House the gear train of a small outdoor worm gearmotor. Measure from the output axis and the mounting face. A lid meets this part 4.5 mm below that face. Three 2.5 mm gear pins, fixed in the lid, reach 24.2 mm down at (11.94, ±5.63) and (23.19, -5.62). Gears extend to y = ±14.5 and 22 mm down; the one at (11.94, 5.63) rests 18.9 mm down. The shaft's lower bush, 6 mm outside and 4 mm long, has its lower end 24.3 mm down and takes about 300 N sideways in a jam. The motor's face is at x = 31.5, its axis at y = 3 and 15 mm down, with a 6.4 mm pilot and two M2.5 screws 17 mm apart, 33 degrees from the y direction, the lower one toward -y. Those screws go in from inside. A circuit board begins at x = -15.5, and the mount leaves 46 mm of width and 37 mm of depth, or 31.7 mm at the motor's face when the gearbox is tilted by its full 10 degrees. 6,000 a year.

At 6,000 a year, die-cast zinc gives thin walls, posts and bosses in one shot. Only the bush seat, pin holes and threads are cut, in one set-up, so the gear centres hold.

The box is 46 x 32 mm, with side walls 1 mm thick at the rim and a 1.5 mm floor. Bosses 1.5 mm high outside give the pins and the bush more depth without a thicker floor.

The motor wall is 1.4 mm at the rim. Its screws face inward, so the opposite end is left open for a driver. A rebate there, with jambs and a sill, takes a closing wall on the lid.

Pin holes are 2.52 mm, a sliding fit, so the pins lift away with the lid. The bush's seat stops 1.2 mm above the floor, under the driver's path to the lower motor screw. Four M2 threads, 6.5 mm deep, hold the lid.

CAD program (build123d, mm):

```python
"""Gearbox housing."""

from math import asin, cos, degrees, radians, sin, sqrt, tan
from build123d import *

LEAD_IN = 0.3  # chamfer on turned ends and bores
BOX_L = 46
BOX_W = 32
BOX_H = 24
BOX_BACK = -14.5
BOX_FRONT = BOX_BACK + BOX_L
BOX_CORNER = 2.2
BOX_WALL = 1  # at the rim
MOTOR_WALL = 1.4
BOX_FLOOR = 1.5
BOX_DRAFT = 0.5
CORE_DRAFT = 1
CAST_R = 0.4  # inside corners
STANDOFF_H = 2
LID_T = 2.5
RIM_Z = -STANDOFF_H - LID_T
FLOOR_Z = BOX_FLOOR - BOX_H
BOSS_H = 1.5
OUTPUT_BOSS = 10.5
PIN_BOSS = 5.7
PAD = 11.5
PAD_AT = (24.4, -5.6)
SCREW_Y = BOX_W / 2 - BOX_CORNER
SCREW_BOSS_R = 2
JAMB_SCREWS = [(BOX_BACK + 3, side * (BOX_W / 2 - SCREW_BOSS_R)) for side in (1, -1)]
LID_SCREWS = JAMB_SCREWS + [(BOX_FRONT - BOX_CORNER, -SCREW_Y), (21.5, SCREW_Y)]
LID_THREAD = 6.5
END_WALL = 1.6  # carried by the lid
END_W = 25.4  # it laps the jambs of the housing's open end
END_DRAFT = 3  # of its sides
END_GAP = 0.1  # round it, filled with sealant
SILL_H = 1.2  # behind its foot
SILL_W = 0.8
POST_D = 4.2  # round the gear pins
PIN_D = 2.5
PIN_Z = -BOX_H - 0.2
FLOOR_PIN_HOLE = PIN_D + 0.02
FLOOR_SEAT = 6  # H7, for a sintered bush to ISO 2795
FLOOR_BUSH_Z = -BOX_H - 0.3
FLOOR_BUSH_BOSS = 8.2
FLOOR_BUSH_DRILL = 5.7  # leaves the shoulder that the bush stops on
REAMER_ROOM = 0.5
SEAT_TOP = FLOOR_Z + SILL_H  # under the driver's way to the lower motor screw
PIN_HOLE_Z = PIN_Z - REAMER_ROOM
WORM_MODULE = 0.4
WORM_PITCH_D = 5.2
LEAD_ANGLE = degrees(asin(WORM_MODULE / WORM_PITCH_D))  # 4.4 degrees: it locks itself
WHEEL_TEETH = 30
WHEEL_PITCH_D = WORM_MODULE * WHEEL_TEETH / cos(radians(LEAD_ANGLE))
MODULE = 0.5
PINION_TEETH = 11
GEAR_TEETH = 34
FINAL_MODULE = 0.6
FINAL_TEETH = 10
OUTPUT_TEETH = 34
GEAR_W = 2.8
PINION_W = 4.9
THRUST_BOSS = 0.3  # under the final gear, where it rests on the first pinion
CENTRES = MODULE * (PINION_TEETH + GEAR_TEETH) / 2
FINAL_CENTRES = FINAL_MODULE * (FINAL_TEETH + OUTPUT_TEETH) / 2
PIN_X = sqrt(FINAL_CENTRES**2 - (CENTRES / 2) ** 2)
PIN_A = (PIN_X, CENTRES / 2)  # second gear
PIN_B = (PIN_X, -CENTRES / 2)  # first and final gear, one over the other
MOTOR_Y = 3
MOTOR_Z = -15
WHEEL_Y = MOTOR_Y - (WORM_PITCH_D + WHEEL_PITCH_D) / 2
PIN_W = (PIN_X + sqrt(CENTRES**2 - (WHEEL_Y - PIN_B[1]) ** 2), WHEEL_Y)  # worm wheel
PINS = [PIN_A, PIN_B, PIN_W]
FIRST_Z = FLOOR_Z + 0.5
FINAL_Z = FIRST_Z + GEAR_W + PINION_W + THRUST_BOSS
SECOND_Z = FINAL_Z - PINION_W
PILOT_D = 6.4
MOTOR_PCD = 17
MOTOR_SCREW_ANGLE = 33
MOTOR_SCREWS = [(s * MOTOR_PCD / 2 * sin(radians(MOTOR_SCREW_ANGLE)), s * MOTOR_PCD / 2 * cos(radians(MOTOR_SCREW_ANGLE))) for s in (-1, 1)]
UP = (Align.CENTER, Align.CENTER, Align.MIN)
DOWN = (Align.CENTER, Align.CENTER, Align.MAX)


def rims(builder, d):
    """The round edges of that diameter, from the lowest up."""
    return builder.edges().filter_by(GeomType.CIRCLE).filter_by(lambda e: abs(2 * e.radius - d) < 0.001).sort_by(Axis.Z)


def housing_outside():
    with BuildPart() as outside:
        with BuildSketch(Plane.XY.offset(RIM_Z)):
            with Locations((BOX_BACK, 0)):
                RectangleRounded(BOX_L + 0.2, BOX_W, BOX_CORNER, align=(Align.MIN, Align.CENTER))
        extrude(amount=-BOX_H - RIM_Z, taper=BOX_DRAFT)
        fillet(outside.edges().group_by(Axis.Z)[0], 0.8)
        split(bisect_by=Plane.YZ.offset(BOX_FRONT), keep=Keep.BOTTOM)  # the motor's seat has no draft
        with BuildSketch(Plane.XY.offset(-BOX_H)):
            Circle(OUTPUT_BOSS / 2)
            with Locations(PIN_A, PIN_B):
                Circle(PIN_BOSS / 2)
            with Locations(PAD_AT):
                RectangleRounded(PAD, PAD, 2)
        extrude(amount=-BOSS_H, taper=3)
        fillet(outside.edges().group_by(Axis.Z)[0], 0.4)
    return outside.part


def end_wall(outer, gap=0):
    """The wall that hangs from the lid, from that x inward; with a gap, the rebate that takes it."""
    depth, thickness = RIM_Z - FLOOR_Z - END_GAP + gap, BOX_BACK + END_WALL + gap - outer
    with BuildPart() as wall:
        for drop in (0, depth):
            with BuildSketch(Plane.XY.offset(RIM_Z - drop)):
                with Locations((outer + thickness / 2, 0)):
                    Rectangle(thickness - 2 * drop * tan(radians(CORE_DRAFT)), END_W + 2 * gap - 2 * drop * tan(radians(END_DRAFT)))
        loft(ruled=True)
    return wall.part


def housing_room():
    """What the core forms: open at the far end, where the driver comes in for the motor screws. The lid's wall lies there in a rebate, before two jambs and a sill.."""
    inside, front, jambs = BOX_W / 2 - BOX_WALL, BOX_FRONT - MOTOR_WALL, BOX_BACK + END_WALL + END_GAP
    with BuildPart() as room:
        with BuildSketch(Plane.XY.offset(RIM_Z)) as plan:
            with Locations((BOX_BACK, 0)):
                Rectangle(front - BOX_BACK, 2 * inside, align=(Align.MIN, Align.CENTER))
            for (x, y), outward in zip(LID_SCREWS[2:], (1, 0)):
                with Locations((x + 4 * outward, y + (4 if y > 0 else -4))):
                    RectangleRounded(2 * SCREW_BOSS_R + 8 * abs(outward) + 0.02, 2 * SCREW_BOSS_R + 8, SCREW_BOSS_R, mode=Mode.SUBTRACT)
            fillet(plan.vertices().filter_by(lambda v: v.X > 0 and (abs(abs(v.Y) - inside) < 0.01 or abs(v.X - front) < 0.01)), 0.6)
        extrude(amount=FLOOR_Z - RIM_Z, taper=CORE_DRAFT)
        with BuildSketch(Plane.XY.offset(RIM_Z)):
            with Locations(*[(x - 4, y + (4 if y > 0 else -4)) for x, y in JAMB_SCREWS]):
                RectangleRounded(2 * SCREW_BOSS_R + 8, 2 * SCREW_BOSS_R + 8, SCREW_BOSS_R)
        extrude(amount=FLOOR_Z - RIM_Z, taper=-END_DRAFT, mode=Mode.SUBTRACT)
        fillet(room.edges().filter_by(lambda e: e.length > 10 and e.center().X < 0 and abs(e.center().Y) > inside - 0.5), 0.6)
        for at, d, top in ((PIN_A, POST_D, SECOND_Z), (PIN_B, POST_D, FIRST_Z), (PIN_W, POST_D, FIRST_Z), ((0, 0), FLOOR_BUSH_BOSS, SEAT_TOP)):
            with BuildSketch(Plane.XY.offset(top)):
                with Locations(at):
                    Circle(d / 2)
            extrude(amount=FLOOR_Z - top, taper=-2 * CORE_DRAFT, mode=Mode.SUBTRACT)
        fillet(room.edges().group_by(Axis.Z)[0].filter_by(lambda e: e.center().X > jambs - 1), CAST_R)
        with BuildSketch(Plane.XZ):  # the sill
            Polygon((BOX_BACK, FLOOR_Z), (jambs + SILL_W + SILL_H / 2, FLOOR_Z), (jambs + SILL_W, FLOOR_Z + SILL_H), (BOX_BACK, FLOOR_Z + SILL_H), align=None)
        extrude(amount=inside, both=True, mode=Mode.SUBTRACT)
        add(end_wall(BOX_BACK - 3, END_GAP))
        with BuildSketch(Plane.XZ):  # lead-in on the jambs
            Polygon((jambs - CAST_R, RIM_Z), (jambs - CAST_R, RIM_Z - 2 * CAST_R), (jambs + CAST_R, RIM_Z), align=None)
        extrude(amount=END_W / 2, both=True)
    return room.part


def motor_holes():
    with BuildPart() as holes:
        with BuildSketch(Plane.YZ.offset(BOX_FRONT)):
            with Locations((MOTOR_Y, MOTOR_Z)):
                Circle(PILOT_D / 2 + 0.05)
                with Locations(*[(y, x) for x, y in MOTOR_SCREWS]):
                    Circle(2.7 / 2)
        extrude(amount=-2 * MOTOR_WALL)
    return holes.part


with BuildPart() as housing:
    add(housing_outside())
    add(housing_room(), mode=Mode.SUBTRACT)
    add(motor_holes(), mode=Mode.SUBTRACT)
    with Locations((0, 0, FLOOR_BUSH_Z)):
        Cylinder(FLOOR_SEAT / 2, BOX_H, align=UP, mode=Mode.SUBTRACT)
        Cylinder(FLOOR_BUSH_DRILL / 2, REAMER_ROOM, align=DOWN, mode=Mode.SUBTRACT)
    chamfer(rims(housing, FLOOR_SEAT)[-1], LEAD_IN)
    with Locations(*[(x, y, PIN_HOLE_Z) for x, y in PINS]):
        Cylinder(FLOOR_PIN_HOLE / 2, BOX_H, align=UP, mode=Mode.SUBTRACT)
    with Locations(*[(x, y, RIM_Z) for x, y in LID_SCREWS]):
        Hole(2 / 2, LID_THREAD)  # M2

result = housing.part
```
